A small controller sits in an open-fronted case, 62 wide and 110 high, on a rail in a switch cabinet. Its cover is to be designed; 100 a year. Datum: the board's centre, heights from its front face.

- The case's rim stands 16.4 above the board.
- The board lies loose on two posts at z ±47, x 0. The posts are bored for 2.9 tapping screws, and the board has 3.2 holes there. The cover must also hold the board down.
- Terminal plugs stand 17.5 high. They need 19 x 12 clear at (-17, -45) and (-17, -31), and 15 x 12 at (19, 4), (19, -31) and (19, -45).
- Network sockets, 16.3 wide and 16 high, stand at (-18, 39), (19, 42) and (19, 22).
- Wires are plugged and unplugged with the cover on.

Two screws should do everything. The lid is a 2 mm plate of 62 x 110 with two hollow pillars, 7 across and 16.4 long. They reach from the rim down to the board, so the same screws that close the case clamp the board onto its posts. The bores are 3.2, free for the 2.9 screws.

The terminal plugs stand taller than the rim, so they come up into their openings and stay reachable. The two network sockets at the right are so close that their openings merge into one of 17 x 40. Between the terminal openings at z -31 and those at z -45, webs of 2 remain.

A mould would not pay for 100 lids a year. Sintering PA12 powder gives plate, pillars and windows in one step, without supports to remove.

CAD program (OpenSCAD, mm):

```openscad
// Controller lid. x and z run from the board's centre, but y = 0 is the rail's face:
// the front is toward -y, and the board's front face lies at y = -45.6.

$fn = 96;

BOARD_T = 1.6;
w = 62;  // controller case: width, height, depth from the rail
h = 110;
d = 62;
CASE_WALL = 2;  // thickness of the lid's plate
CASE_BOARD_Y = 44;
CASE_SCREW_Z = 47;
CASE_BOSS = 7;
SCREW_HOLE = 3.2;
eps = 0.01;

CONTROLLER_SCREWS = [[0, -CASE_SCREW_Z], [0, CASE_SCREW_Z]];
CONTROLLER_PORTS = [  // socket: x, z, and its window's width and height
    [-17, -45, 19, 12],  // J1
    [-17, -31, 19, 12],  // J2
    [19, 4, 15, 12],     // J3
    [-18, 39, 18, 20],   // J4
    [19, -31, 15, 12],   // J5
    [19, -45, 15, 12],   // J6
    [19, 42, 17, 20],    // J7
    [19, 22, 17, 20]     // J8
];

// Places a sketch in x and z; it extrudes toward the front.
module facing(y) {
    translate([0, y, 0]) rotate([90, 0, 0]) children();
}

module rounds(points, d, depth) {
    for (p = points)
        translate(p) cylinder(d = d, h = depth);
}

module lid() {
    difference() {
        union() {
            facing(-d)
                linear_extrude(CASE_WALL) square([w, h], center = true);
            facing(-CASE_BOARD_Y - BOARD_T)
                rounds(CONTROLLER_SCREWS, CASE_BOSS, d - CASE_BOARD_Y - BOARD_T + eps);
        }
        facing(0)
            rounds(CONTROLLER_SCREWS, SCREW_HOLE, d + CASE_WALL + eps);
        facing(-d + eps)
            linear_extrude(CASE_WALL + 2 * eps)
                for (port = CONTROLLER_PORTS)
                    translate([port[0], port[1]])
                        square([port[2], port[3]], center = true);
    }
}

lid();
```
